- Closes the open back of a wheel's leg and guards the motor's end, on the side that faces the crop.
- Datum: the wheel's axle.
- The leg's sides are 160 mm apart over the outside. They run from 8 mm below the axle to 298 mm above it.
- Four M5 threads at 69 mm each side, 31 and 272 mm above the axle.
- Behind it, 5 mm away, is the flat end of the sealed motor casing, 134 mm across and centred on the axle. It gives off heat.
- To free the brake for towing, a 4 mm hexagon key must reach two screws at (24, 20) and (-24, -20), either way round, with the cover on.
- Plants and thrown mud brush against it; no structural load.
- 240 a year.

With no load to carry, 1.52 mm sheet is enough, flat and laser-cut, so that it lifts off with four screws.

It is as wide as the leg, and its top is level with the leg's. The leg's sides stop just below the axle while the motor casing hangs 67 mm below it, so the foot is a half circle of 80 mm radius about the axle. That covers the casing with 13 mm to spare and leaves no corner to catch on plants.

The casing is sealed, so the cover can be open in front of it. Six upright slots, 9 mm wide at 16 mm pitch, are trimmed to a 100 mm circle, and they let heat out and wash water through. At that pitch, slots fall 24 mm each side of the axle, right over both release screws. Because a slot is upright, the key gets in whether its screw is 20 mm above or below the axle.

The part in CadQuery (millimetres):

```python
"""Leg cover."""

import cadquery as cq

TYRE_D = 500
AXLE_Z = TYRE_D / 2
GAUGE_16 = 1.52
CLEAR = {3: 3.4, 4: 4.5, 5: 5.5, 6: 6.6, 8: 9}
LEG_TOP = 548
LEG_W = 160
COVER_SCREWS = [(s * 69, z) for s in (-1, 1) for z in (281, 522)]
GRILLE_D, GRILLE_SLOTS, GRILLE_SLOT, GRILLE_PITCH = 100, 6, 9, 16

grille = (
    cq.Workplane("XY")
    .rarray(GRILLE_PITCH, 1, GRILLE_SLOTS, 1)
    .rect(GRILLE_SLOT, GRILLE_D)
    .extrude(GAUGE_16)
    .intersect(cq.Workplane("XY").circle(GRILLE_D / 2).extrude(GAUGE_16))
)

cover = (
    cq.Workplane("XY")
    .moveTo(-LEG_W / 2, 0)
    .threePointArc((0, -LEG_W / 2), (LEG_W / 2, 0))
    .lineTo(LEG_W / 2, LEG_TOP - AXLE_Z)
    .lineTo(-LEG_W / 2, LEG_TOP - AXLE_Z)
    .close()
    .extrude(GAUGE_16)
    .cut(grille)
    .faces(">Z")
    .workplane(origin=(0, 0, 0))
    .pushPoints([(x, z - AXLE_Z) for x, z in COVER_SCREWS])
    .hole(CLEAR[5])
)

result = cover
```
